Each end of an air piston needs a soft stop, 8,000 pieces a year in all. Take the piston's shoulder as zero: a 34 mm hub rises 1.5 mm from it, with a groove 33.2 mm across and 1.0 mm wide right at the shoulder, and the bore around it is 40 mm. The flat cover that the stop meets reaches in to 33.2 mm diameter or less. The piston arrives at 100 mm/s and then presses with up to 1,257 N, and air must still get across the face to start the return. Grease is present, at -10 to 60 °C.

The stop should stay on without glue, so it is a ring that stretches over the hub and drops into the groove. TPU stretches that far, stands grease and wear, and moulds in one shot at this quantity.

The lip is 32.6 mm inside and 0.9 mm thick. It stretches about 4% to pass the 34 mm hub and stays slightly stretched in the groove. The ring is 38 mm across, clear of the bore, and 2 mm thick, so it stands 0.5 mm proud of the hub and meets the cover first.

Six notches, 7 mm wide, cut the face into pads down to the lip. They let air past while the pads lie on the cover. The pads keep about 130 mm², so full force presses them with roughly 10 MPa. The flat back sits on the mould's parting plane, and the pads and notches draw straight out.

CAD program (CadQuery, mm):

```python
"""Bumper. Stretched over the piston's hub until its lip drops into the groove. The notches let air past while it lies on a cover."""

import cadquery as cq

BUMPER_D = 38
BUMPER_T = 2
NOTCH_W = 7
NOTCHES = 6
LIP_BORE = 32.6
LIP_T = 0.9
PAD_BORE = 34.4
HUB_D = 34

r, lip, pad = BUMPER_D / 2, LIP_BORE / 2, PAD_BORE / 2
bumper = (
    cq.Workplane("XZ")
    .polyline([(lip, 0), (r, 0), (r, BUMPER_T), (pad, BUMPER_T), (pad, LIP_T), (lip, LIP_T)])
    .close()
    .revolve(360, (0, 0, 0), (0, 1, 0))
)
notches = (
    cq.Workplane("XY", origin=(0, 0, LIP_T))
    .polarArray(HUB_D / 2, 0, 360, NOTCHES)
    .rect(NOTCH_W, NOTCH_W)
    .extrude(BUMPER_T)
)

result = bumper.cut(notches)
```
